Warm gear oil, up to 95 °C, splashes against the joint between a reducer's inspection lid and its casing, and this part has to keep it in. There is no pressure. The lid is a 4 mm steel plate of 100 × 248 mm, and the window under it measures 64 × 208 mm with 12 mm corner radii. Eight M6 screws pass through, at 41.5 mm to each side of the centre and at 38 and 114 mm toward each end. The lid comes off for inspections and goes back on the same gasket. Yearly need: 400.

Nitrile rubber stands mineral oil and springs back when the lid is lifted, so the gasket can be used again. It is cut from 1.5 mm sheet with a steel-rule die, in one stroke, holes included.

The screws squeeze it to 1.25 mm, or 17 %, which takes up small unevenness in a thin lid without pushing the rubber out. The outline follows the lid and the opening follows the window, so the frame is 18 mm wide along the sides and 20 mm at the ends. The 6.6 mm holes leave about 6 mm of rubber toward the oil and 5 mm toward the outside, enough for the strip to stay whole when it is handled.

The model, in build123d:

```python
"""Lid gasket."""

from collections import namedtuple
from build123d import *

Screw = namedtuple("Screw", "pitch flats head hole washer_d washer_t")
METRIC = {6: Screw(1, 10, 4, 6.6, 11.8, 1.6), 8: Screw(1.25, 13, 5.3, 9, 14.8, 2), 10: Screw(1.5, 16, 6.4, 11, 18.1, 2.2),
          12: Screw(1.75, 18, 7.5, 13.5, 21.1, 2.5), 14: Screw(2, 21, 8.8, 15.5, 24.1, 3)}
LID_W = 100
LID_L = 248
LID_R = 2
LID_SCREW_D = 6
LID_SCREWS = [(s * 41.5, k * 76) for s in (1, -1) for k in (-1.5, -0.5, 0.5, 1.5)]
WINDOW = (64, 208, 12)
GASKET_T = 1.5
thick = GASKET_T
opening = RectangleRounded(*WINDOW)

with BuildPart() as plate:
    with BuildSketch():
        RectangleRounded(LID_W, LID_L, LID_R)
        with Locations(*LID_SCREWS):
            Circle(METRIC[LID_SCREW_D].hole / 2, mode=Mode.SUBTRACT)
        add(opening, mode=Mode.SUBTRACT)
    extrude(amount=thick)

result = plate.part
```
